The bell is the turning shell of a drone's outrunner motor and carries the propeller. z counts from the motor's mounting face.

- Magnet ring, steel, 150.94 mm outside, z 32 to 68, bonded in.
- Still parts: coils up to z 72, a 54 mm bearing tower up to z 75, and a 150 mm skirt up to z 15.5.
- Shaft: 26.07 mm, pressed in; its 32 mm head rests on your top face at z 98. A spacer on the shaft meets you at z 79.
- Propeller hub: four M6 on a 30 mm square at z 98.
- Fan cover: four M4 on a 70 mm radius, 45 degrees from the axes, at z 84. Its bore is 56.8 mm. It draws air through the motor.
- Four M6 mounting screws at 36 mm radius, on the axes, must be reached from above.

Peak torque 47 N m, thrust 600 N either way, 2,800 rpm, 100 °C. Water gets in. 480 a year.

I turn it from 6061 in two chuckings, the second in bored soft jaws, so that both ends run true, which balance needs. The shell is 155 mm across with a 2 mm wall.

The magnet ring stops on a 1 mm shoulder at z 68. A 4 mm land centres it. Below that the bore opens by 0.12 mm in radius for glue, because over 80 K aluminium grows about 0.07 mm more in radius than the steel ring. The 26.00 mm shaft bore gives a 0.07 mm press, of which heating takes some 0.03 mm.

The web is 5 mm thick with four 60 degree windows between 30 and 64 mm radius. They pass the cooling air and a driver to the mounting screws. The four spokes are at least 15.5 mm wide. Even as arms held at one end only, peak torque bends them at 47,000 / (4 × 64) × 34 / 200 = 31 MPa. The 56 mm boss gives the hub screws 19 mm of thread.

Two slots near the open end let water out.

CAD program (build123d, mm):

```python
"""Motor bell."""

import math
from build123d import *

LEAD_IN = 0.5
BELL_D, BELL_Z, BELL_WALL, WEB_Z, BELL_TOP, BOSS_D, BOSS_TOP = 155, 18, 2, 79, 84, 56, 98
RING_Z = (32, 68)
WEEP_Z, WEEP = 25, (20, 6)  # two opposite drain slots in the bell
VENT_R, VENT_ANGLE = (30, 64), 30  # windows in the bell
COVER_SCREW_R = 70
HUB_SQUARE = 30
DOWN = (Align.CENTER, Align.CENTER, Align.MAX)
Z = Vector(0, 0, 1)
SIDES = (1, -1)


def facing(x, y, z, way=Z):
    """A place on a face, with its z pointing out of the material."""
    return Location(Plane((x, y, z), z_dir=way))


def polar(r, degrees):
    return r * math.cos(math.radians(degrees)), r * math.sin(math.radians(degrees))


def drill(d, depth, places):
    with Locations(*places):
        Cylinder(d / 2, depth, align=DOWN, mode=Mode.SUBTRACT)


def outline(corners, plane=Plane.XY):
    """A sketch of straight sides; a corner (x, y, r) is rounded."""
    with BuildSketch() as flat:
        with BuildLine():
            Polyline(*[c[:2] for c in corners], close=True)
        make_face()
        for x, y, r in [c for c in corners if len(c) > 2]:
            fillet(flat.vertices().sort_by_distance((x, y, 0))[0], r)
    face = flat.face()
    return plane * (face if face.normal_at().Z > 0 else -face)


def turned(profile):
    """The half section (radius, z) of a round piece."""
    return outline(profile, Plane.XZ)


BELL_BORE = 26
RING_R, RING_PILOT, RING_BOND = BELL_D / 2 - BELL_WALL, 4, 0.12  # a land centres the magnet ring; below it the glue is thick enough to follow the bell's heat
BELL_OUTSIDE = [(BELL_D / 2, BELL_Z), (BELL_D / 2, BELL_TOP - LEAD_IN), (BELL_D / 2 - LEAD_IN, BELL_TOP), (BOSS_D / 2, BELL_TOP), (BOSS_D / 2, BOSS_TOP - LEAD_IN), (BOSS_D / 2 - LEAD_IN, BOSS_TOP)]
BELL_INSIDE = [(BELL_BORE / 2 + LEAD_IN, BOSS_TOP), (BELL_BORE / 2, BOSS_TOP - LEAD_IN), (BELL_BORE / 2, WEB_Z), (RING_R - 1, WEB_Z), (RING_R - 1, RING_Z[1]), (RING_R, RING_Z[1]),
               (RING_R, RING_Z[1] - RING_PILOT), (RING_R + RING_BOND, RING_Z[1] - RING_PILOT - 1), (RING_R + RING_BOND, BELL_Z + LEAD_IN), (RING_R + RING_BOND + LEAD_IN, BELL_Z)]
HUB_SCREWS = [(x * HUB_SQUARE / 2, y * HUB_SQUARE / 2) for x in SIDES for y in SIDES]
COVER_SCREWS = [polar(COVER_SCREW_R, a) for a in range(45, 360, 90)]

with BuildPart() as bell:
    revolve(turned(BELL_OUTSIDE + BELL_INSIDE), Axis.Z)
    with BuildSketch(Plane.XY.offset(WEB_Z)) as windows:  # air way, and the driver's way to the foot screws
        for a in range(0, 360, 90):
            Polygon((0, 0), polar(BELL_D, a - VENT_ANGLE), polar(BELL_D, a + VENT_ANGLE), align=None)
        Circle(VENT_R[1], mode=Mode.INTERSECT)
        Circle(VENT_R[0], mode=Mode.SUBTRACT)
        fillet(windows.vertices(), 6)
    extrude(amount=BELL_TOP - WEB_Z, mode=Mode.SUBTRACT)
    drill(6, BOSS_TOP - WEB_Z, [facing(x, y, BOSS_TOP) for x, y in HUB_SCREWS])
    drill(4, BELL_TOP - WEB_Z, [facing(x, y, BELL_TOP) for x, y in COVER_SCREWS])
    with BuildSketch(Plane.YZ):
        with Locations((0, WEEP_Z)):
            SlotOverall(*WEEP)
    extrude(amount=BELL_D, both=True, mode=Mode.SUBTRACT)

result = bell.part
```
